- Closes the mouth of a 500 mL separatory funnel while it is shaken, and comes out for filling and draining.
- Datum: the socket's rim plane; z runs up.
- Socket: ground glass 24/29 to ISO 383, 24.0 mm at 0, narrowing 1:10 down to z = −29. Its rim bead is 32.4 mm across.
- Must seal without grease, seat by hand with 45 N at most, and pull out with 30 N or less.
- Vapour at 0.2 bar pushes it up with 9 N; a hand covers it during shaking.
- Cones up to 0.2 mm under size must still seat.
- Room above the rim: 20 mm high, 60 mm across.
- Touches solvents and acids; must wipe clean underneath. Sterilised at 121 °C, out of the socket.
- 5,000 a year.

Sealing dry against ground glass asks for a material that yields a little. Polypropylene does, and it stands 121 °C. Long contact with strong solvents is still to be tested.

The stopper is injection moulded as one cup, open at the top, with walls of 2 mm. A solid cone over 20 mm thick would cool slowly and sink. The open cup shuts in no air, and the head is flat underneath, so it wipes clean.

The cone follows the socket with 0.0026 mm of press a side, which is 0.05 mm of travel at 1:10. The head starts 2.5 mm above the rim. A cone 0.2 mm under size sinks 2 mm deeper and still has 0.5 mm clear.

At 44 mm long, the head overhangs the 32.4 mm bead by nearly 6 mm at each end, where fingers can lift it. Five small ribs on each end add grip. I estimate 35 N to seat, 23 to pull, untested.

The part in CadQuery (millimetres):

```python
"""Stopper. One open cup: flat under the head, so that it wipes clean, and cored from above, so that it shuts in no air."""

import math

import cadquery as cq

TAPER = 1 / 10  # ground cones, on the diameter
WALL, DRAFT, ROOT_R = 2, 1, 0.5  # mouldings
NS_D = 24
NS_LENGTH = 29
WEDGE = 0.0026  # the cone's press a side, which the hand sets; an undersize cone seats up to 2 deeper
HEAD_AT = 2.5
HEAD_T = 6.5
HEAD_LENGTH = 44
HEAD_WIDTH, HEAD_SIDE_R, HEAD_FLOOR = 31, 30, HEAD_AT + WALL
RIBS, RIB_PITCH, RIB_R = 5, 2, 0.6


def socket_r(z):
    return (NS_D + TAPER * z) / 2


def turned(profile):
    """The solid between a profile and the Z axis."""
    return (
        cq.Workplane("XZ")
        .polyline([(0, profile[0][1]), *profile, (0, profile[-1][1])])
        .close()
        .revolve(360, (0, 0), (0, 1))
        .faces("<Z")
        .edges()
        .fillet(WALL / 2)
    )


def head_plan(inset):
    """The stopper's head from above: bowed sides and flat ends."""
    x, side = HEAD_LENGTH / 2 - inset, HEAD_WIDTH / 2 - inset
    y = math.sqrt((HEAD_SIDE_R - inset) ** 2 - x**2) - (HEAD_SIDE_R - HEAD_WIDTH / 2)
    return (
        cq.Sketch()
        .segment((x, -y), (x, y))
        .arc((x, y), (0, side), (-x, y))
        .segment((-x, y), (-x, -y))
        .arc((-x, -y), (0, -side), (x, -y))
        .assemble()
        .vertices()
        .fillet(2 * ROOT_R)
    )


mouth_r, floor = socket_r(0) + WEDGE, WALL - NS_LENGTH
cone = [(socket_r(-NS_LENGTH) + WEDGE, -NS_LENGTH), (mouth_r, 0), (mouth_r + 0.05, HEAD_AT)]
hollow = [(socket_r(floor) - WALL, floor), (socket_r(HEAD_FLOOR) - WALL, HEAD_FLOOR)]

pocket = (
    cq.Workplane("XY", origin=(0, 0, HEAD_FLOOR))
    .placeSketch(head_plan(WALL))
    .extrude(HEAD_T, taper=-DRAFT)
)
head = (
    cq.Workplane("XY", origin=(0, 0, HEAD_AT))
    .placeSketch(head_plan(0))
    .extrude(HEAD_T, taper=DRAFT)
    .cut(pocket)
    .faces(">Z")
    .edges()
    .fillet(ROOT_R)
    .edges(
        cq.selectors.BoxSelector(
            (-HEAD_LENGTH, -HEAD_LENGTH, HEAD_FLOOR - 0.1),
            (HEAD_LENGTH, HEAD_LENGTH, HEAD_FLOOR + 0.1),
        )
    )
    .fillet(ROOT_R)
)

stopper = (
    head.union(turned(cone))
    .cut(turned(hollow))
    .edges(cq.selectors.NearestToPointSelector((0, 0, HEAD_AT)))
    .fillet(ROOT_R)
    .edges(cq.selectors.NearestToPointSelector((0, 0, HEAD_FLOOR)))
    .fillet(WALL)
)

# grip ribs on both ends
rib_length = HEAD_T - ROOT_R
ribs = (
    cq.Workplane("XY", origin=(0, 0, HEAD_AT))
    .rarray(HEAD_LENGTH - RIB_R, RIB_PITCH, 2, RIBS)
    .circle(RIB_R)
    .extrude(rib_length, taper=math.degrees(math.atan(0.1 / rib_length)))
)

result = stopper.union(ribs)
```
